Rotor shaft of a servo motor. Datum: the mounting flange's plane, z to the rear.
- Drive end: 24 k6 x 50 in front of z = 0, key 8 x 7 x 40, M8 centre thread.
- Front bearing, bore 30: z = 10.5 to 23.5, held both ways.
- Rotor packs and end plates, bore 28: z = 35 to 103, pressed on from the rear. The packs have a tongue 4.9 wide and 1 high.
- Rear bearing, bore 20: z = 108 to 122.
- Brake hub, bore 17 H7: z = 160.8 to 172.8, slides on by hand; key 5 x 5 x 10.
- Encoder cone 1:10, 9.25 at the rear end, z = 176, 8 long, drawn in by an M5 screw.
- Loads: 530 N radially at z = -25, 21.5 N m at the drive end, 24 N m at the hub.
- 4,000 a year.

Rotor, rear bearing and brake hub go on from the rear and the front bearing from the front, so the diameters fall from one collar toward both ends. The collar is 35 mm across, from z = 23.5 to 35: the front bearing stops on one side of it and the rotor on the other.

C45 bar is turned, the keyways are milled, and the seats are ground between centres. Strength isn't critical: at the 23.5 mm relief by the front shoulder, bending is 530 x 25 / 1,274 = 10 MPa.

The rotor seat is 28.05 mm for a press fit, with a groove 5 mm wide for the tongues. Behind the rear bearing the neck drops to 19.4 mm, so the bearing passes freely. The hub seat is 16.98 mm, a sliding fit. Ring grooves hold the front bearing and the hub.

The encoder's taper is ground 9 mm deep with a relief behind it, so the cone never bottoms. The tight spot is there: only about 1.1 mm of steel remains between taper and hub keyway.

The model, in CadQuery:

```python
"""Shaft."""

from math import hypot, radians, tan
import cadquery as cq

LEAD = 0.5  # lead-in chamfers
FRONT_BEARING, REAR_BEARING = (30, 55, 13, 38.2, 7.1), (20, 47, 14, 28.6, 7.9)
FRONT_BEARING_Z, REAR_BEARING_Z = 10.5, 108
SHAFT_RING = (28.6, 1.6, 1.5, 3.5)
HUB_RING = (16.2, 1.1, 1, 2.3)
COLLAR_Z = FRONT_BEARING_Z + FRONT_BEARING[2]
SHEET_T, SHEETS, CORE_Z = 0.5, 124, 38
CORE_L = SHEET_T * SHEETS
ROTOR_BORE = 28
PRESS_FIT = 0.05
PLATE_T = 3
END_D, END_L, END_CHAMFER, END_THREAD, END_CENTRE = 24, 50, 1, 19, 11
COLLAR_D, SHOULDER_D, NECK_D, NECK_CHAMFER, HUB_SEAT_D, HUB_PLAY, SHAFT_END_Z = 35, 25.6, 19.4, 0.2, 17, 0.02, 176
RELIEF_W, RELIEF_DEPTH = 2, 0.25
DRIVE_KEY, HUB_KEY = (8, 7, 40, 4), (5, 5, 10, 3)  # width, height, length, depth in the shaft
CORE_GROOVE = (5, 72, 1.1)  # width, length and depth; takes the tongues of the rotor's sheets
DRIVE_KEY_Z = -END_L / 2
TAPER_D, TAPER_L, TAPER, TAPER_THREAD = 9.25, 9, 0.1, 11  # encoder seat 1:10 with M5, ground to a plug gauge
TAPER_CENTRE = 10.4
TAPER_RELIEF_D = 8.6
HUB_L = 12
HUB_Z = 160.8
PITCH = {3: 0.5, 4: 0.7, 5: 0.8, 8: 1.25}
TAP_DRILL = {3: 2.5, 4: 3.3, 5: 4.2, 8: 6.8}
DRILL_POINT = 140


def slope(angle):
    return tan(radians(angle))


def turned(points):
    """A closed outline of radii and stations, revolved about Z."""
    return cq.Workplane("XZ").polyline(points).close().revolve(360, (0, 0, 0), (0, 1, 0))


def drill_depth(size, depth):
    """The full diameter of a tapping hole reaches past its thread."""
    return depth + 1.6 * PITCH[size]


def tapped_hole(size, depth):
    """A blind tapped hole, from z = 0 down."""
    core, deep = TAP_DRILL[size] / 2, drill_depth(size, depth)
    return turned([(0, 0), (size / 2, 0), (size / 2, -depth), (core, -depth), (core, -deep), (0, -deep - core / slope(DRILL_POINT / 2))])


def centre(d):
    """A 60 degree centre, from z = 0 down."""
    return turned([(0, 0), (d / 2, 0), (0, -d / 2 / slope(30))])


ROTOR_SEAT_Z, ROTOR_END_Z = CORE_Z - PLATE_T, CORE_Z + CORE_L + PLATE_T
NECK_Z = REAR_BEARING_Z + REAR_BEARING[2] + 1
TAPER_END_Z = SHAFT_END_Z - TAPER_L
TAPER_FLOOR_Z = TAPER_END_Z - RELIEF_W
HUB_KEY_Z = HUB_Z + HUB_L / 2
KEYWAYS = [(DRIVE_KEY[0], *DRIVE_KEY[2:], DRIVE_KEY_Z, END_D), (HUB_KEY[0], *HUB_KEY[2:], HUB_KEY_Z, HUB_SEAT_D), (*CORE_GROOVE, ROTOR_SEAT_Z + LEAD + CORE_GROOVE[1] / 2, ROTOR_BORE)]
SHAFT_STEPS = [(END_D, -END_L, 0), (FRONT_BEARING[0], 0, COLLAR_Z), (COLLAR_D, COLLAR_Z, ROTOR_SEAT_Z), (ROTOR_BORE + PRESS_FIT, ROTOR_SEAT_Z, ROTOR_END_Z + 1),
               (SHOULDER_D, ROTOR_END_Z + 1, REAR_BEARING_Z), (REAR_BEARING[0], REAR_BEARING_Z, NECK_Z), (NECK_D, NECK_Z, HUB_Z), (HUB_SEAT_D - HUB_PLAY, HUB_Z, SHAFT_END_Z)]
SHAFT_CHAMFERS = [END_CHAMFER, LEAD, 0, LEAD, LEAD, (REAR_BEARING[0] - NECK_D) / 2, NECK_CHAMFER, LEAD]
SHAFT_GROOVES = [(END_D - 2 * RELIEF_DEPTH, -RELIEF_W, RELIEF_W), (SHAFT_RING[0], FRONT_BEARING_Z - SHAFT_RING[1], SHAFT_RING[1]), (FRONT_BEARING[0] - 2 * RELIEF_DEPTH, COLLAR_Z - RELIEF_W, RELIEF_W),
                 (REAR_BEARING[0] - 2 * RELIEF_DEPTH, REAR_BEARING_Z, RELIEF_W), (HUB_RING[0], HUB_Z + HUB_L, HUB_RING[1])]


def shaft_profile():
    """Radius and station of each corner; a step's chamfer is on the end that faces away from the collar."""
    points = []
    for (d, z0, z1), c in zip(SHAFT_STEPS, SHAFT_CHAMFERS):
        r = d / 2
        if not c:
            points += [(r, z0), (r, z1)]
        elif z0 < COLLAR_Z:
            points += [(r - c, z0), (r, z0 + c), (r, z1)]
        else:
            points += [(r, z0), (r, z1 - c), (r - c, z1)]
    return [p for p, q in zip(points, [(0, 0), *points]) if hypot(p[0] - q[0], p[1] - q[1]) > 1e-6]


shaft = turned([(0, -END_L), *shaft_profile(), (0, SHAFT_END_Z)])
for d, z, width in SHAFT_GROOVES:
    shaft = shaft.cut(cq.Workplane("XY", origin=(0, 0, z)).circle(COLLAR_D / 2).circle(d / 2).extrude(width))

for tool in (tapped_hole(8, END_THREAD), centre(END_CENTRE)):
    shaft = shaft.cut(tool.rotate((0, 0, 0), (1, 0, 0), 180).translate((0, 0, -END_L)))

taper_seat = turned([(0, 0), (TAPER_D / 2, 0), ((TAPER_D - TAPER * TAPER_L) / 2, -TAPER_L), (0, -TAPER_L)])
for tool in (taper_seat, centre(TAPER_CENTRE)):
    shaft = shaft.cut(tool.translate((0, 0, SHAFT_END_Z)))
shaft = shaft.cut(cq.Workplane("XY", origin=(0, 0, TAPER_FLOOR_Z)).circle(TAPER_RELIEF_D / 2).extrude(RELIEF_W))
shaft = shaft.cut(tapped_hole(5, TAPER_THREAD).translate((0, 0, TAPER_FLOOR_Z)))

for width, length, depth, z, d in KEYWAYS:
    floor = cq.Plane(origin=(0, d / 2 - depth, z), xDir=(0, 0, 1), normal=(0, 1, 0))
    shaft = shaft.cut(cq.Workplane(floor).slot2D(length, width).extrude(2 * depth))

result = shaft
```
